Frame for the touch screen on a robot's sloping hood, 200 a year.

Datum: screen centre, on the hood's 1.2 mm steel; z outward. The flat slope is 181 mm high and 262 mm wide at its narrow lower end. The display lies on the steel: 214 x 142 mm, 5.6 mm thick. A 1 mm solid rubber frame is stuck on its glass and covers all but 181 x 110 mm, centred 4 mm above the datum. Your piece must hold and centre the display, leave at least 200 x 130 mm of its front open, and seal on that rubber. A 1.5 mm foam gasket goes under your outer rim and should end up 1 mm thick.

The hood has 3.4 mm holes for 3 x 8 mm tapping screws from behind, at x ±115, y ±60 and x ±40, y ±75. Fog condenses and runs down the slope. Fingers press with up to 50 N.

Bosses, ribs and a fine lip in one thin shell would suit injection moulding, but 200 a year hardly pay for such a tool. I have it laser sintered in PA12, which needs no draft for a tool and holds tapping screws well. It is sanded and painted, since sintered nylon is rough and takes up dirt.

The shell is 250 x 165 mm, 9 mm high and 2 mm thick, with a rounded front edge. Eight bosses stand on the steel itself. The rim ends 1 mm higher, so the screws can't crush the foam beyond that. The pilot holes are 2.4 mm and stop 1.5 mm below the front, which stays closed.

Ribs centre the display with 0.3 to 0.4 mm of play on each side. Round the 202 x 132 mm window a lip, 1.2 mm wide, comes down to 6.4 mm above the steel. The rubber's face is at 6.6 mm, so the lip bites it by a fifth at the screws. Between them the lip alone wouldn't keep the water out. That bite takes about 0.7 N per mm of lip, which would bend the frame by 1 mm between the side screws, 120 mm apart, so the 0.2 mm is lost there. Sintering also holds the lip's height only to about 0.3 mm. I therefore have a 1.5 mm bead of soft butyl sealant laid on the rubber, all round and just outside the lip, before the frame is screwed on. Where the lip only rests on the rubber, the gap beside it is 0.6 mm, or about 0.9 mm with the scatter. The bead fills it and needs no lasting pressure. At the screws it is pressed to 0.4 mm and spreads to 4.4 mm. Above and below the window only 3.8 mm of rubber lies outside the lip, so a little runs over the display's edge, hidden in the frame. Whenever the frame has been off, it needs a fresh bead.

The model, in CadQuery:

```python
"""Screen bezel."""

import cadquery as cq

BEZEL_W = 250
BEZEL_H = 165
BEZEL_T = 9
WINDOW_W, WINDOW_H, DISPLAY_W, DISPLAY_H = 202, 132, 214, 142
SCREEN_LIP = 0.6
SEAL_GAP = 1
BEZEL_SCREWS = [(sx * x, sy * y) for x, y in ((115, 60), (40, 75)) for sx in (-1, 1) for sy in (-1, 1)]


def rounded(w, h, r):
    return cq.Sketch().rect(w, h).vertices().fillet(r)


def bezel_body(inset=0.0):
    return (
        cq.Workplane("XY")
        .placeSketch(rounded(BEZEL_W - 2 * inset, BEZEL_H - 2 * inset, 10 - inset))
        .extrude(BEZEL_T - inset, taper=2)
        .faces(">Z")
        .edges()
        .fillet(3 - inset)
    )


ceiling = cq.Workplane("XY", origin=(0, 0, BEZEL_T - 2))

# bosses that stand on the hood, and ribs that place the display
bosses = ceiling.pushPoints(BEZEL_SCREWS).circle(3.3).extrude(2 - BEZEL_T, taper=0.7)
long_ribs = ceiling.rarray(150, DISPLAY_H + 2, 2, 2).rect(30, 1.4).extrude(2 - BEZEL_T, taper=0.7)
side_ribs = ceiling.rarray(DISPLAY_W + 2, 1, 2, 1).rect(1.4, 60).extrude(2 - BEZEL_T, taper=0.7)

# a lip that bites the screen gasket; a bead of butyl, laid just outside it, keeps the water out
lip = ceiling.placeSketch(rounded(WINDOW_W + 2.4, WINDOW_H + 2.4, 3.2)).extrude(-SCREEN_LIP)

screw_holes = cq.Workplane("XY").pushPoints(BEZEL_SCREWS).circle(2.4 / 2).extrude(BEZEL_T - 1.5)
window = (
    cq.Workplane("XY", origin=(0, 0, BEZEL_T - 3))
    .placeSketch(rounded(WINDOW_W, WINDOW_H, 2))
    .extrude(6)
)

bezel = (
    bezel_body()
    .cut(bezel_body(2))
    .cut(cq.Workplane("XY").rect(2 * BEZEL_W, 2 * BEZEL_H).extrude(SEAL_GAP))  # the rim stands on the gasket
    .union(bosses)
    .union(long_ribs)
    .union(side_ribs)
    .union(lip)
    .cut(screw_holes)
    .cut(window)
)

result = bezel
```
